- Locks the motor of a robot arm's joint when the power goes: it drops into a spoked star on the rotor.
- The same dog serves three joint sizes; 360 a year.
- Datum: the axis of the solenoid's 3.02 mm pin, which carries and moves it by 2 mm.
- The star's spoke tips pass 3.3 mm from that axis, toward the joint's middle. Eight spokes, 4 mm wide, 1.5 thick, standing 4 mm out, with at least 11 mm between them.
- Pulled in, the dog must clear the star, whose face is 0.5 mm below the dog's.
- It slides in a slot 10.3 mm wide, which runs 6.3 mm inward from the axis and at least 5.2 outward.
- Pulled in, it lies beside the motor's end winding, which stands 5.8 mm inward from the axis and mustn't be touched.
- The star slips at 1.5 N m, which is 46 N at the spoke.
- The solenoid is weak (1.5 W), so keep it light.

The solenoid's pin shouldn't feel the braking force, so the dog is a flat plate that its slot guides. Its body is 10 mm wide in the 10.3 mm slot, and the flanks pass the spoke's push into the housing.

Only a nose 4 mm wide reaches the star. It ends 5.5 mm from the pin and so overlaps a spoke by 2.2 mm. Pulled in, it clears the end winding by only 0.3 mm, so it mustn't be longer. The body stops at 2.7 mm, 0.6 short of the spoke tips, so the wide part can't land on a spoke. With 2 mm of thickness and 2 mm of travel, the dropped dog covers the star's whole 1.5 mm.

At 46 N the nose bends with about 15 MPa, so strength isn't the issue; worn edges are. It is laser-cut from hard spring steel strip, which needs no later hardening. The 3 mm hole is reamed for a press fit on the pin. The dog weighs about 1 g.

CAD program (FreeCAD, mm):

```python
"""Brake dog."""

import FreeCAD as App
import Part
from FreeCAD import Vector

BRAKE_OFF = 4.3
DOG_W = 10
DOG_T = 2


def prism(points, z, height, r=0):
    outline = [Vector(x, y, z) for x, y in points]
    solid = Part.Face(Part.makePolygon(outline + outline[:1])).extrude(Vector(0, 0, height))
    if r:
        upright = [e for e in solid.Edges if e.BoundBox.ZLength > height / 2]
        solid = solid.makeFillet(r, upright)
    return solid


half, back, front, nose = DOG_W / 2, -3.5, BRAKE_OFF - 1.6, BRAKE_OFF + 1.2
# x toward the joint's axis; the nose overlaps a spoke by 2.2, and the body's flat flanks pass the load to the slot
dog = prism([(back, -half), (front, -half), (front, -2), (nose, -2), (nose, 2), (front, 2), (front, half), (back, half)], -DOG_T, DOG_T, r=0.3)
dog = dog.cut(Part.makeCylinder(3 / 2, DOG_T, Vector(0, 0, -DOG_T)))  # reamed

result = dog
Part.show(result)
```
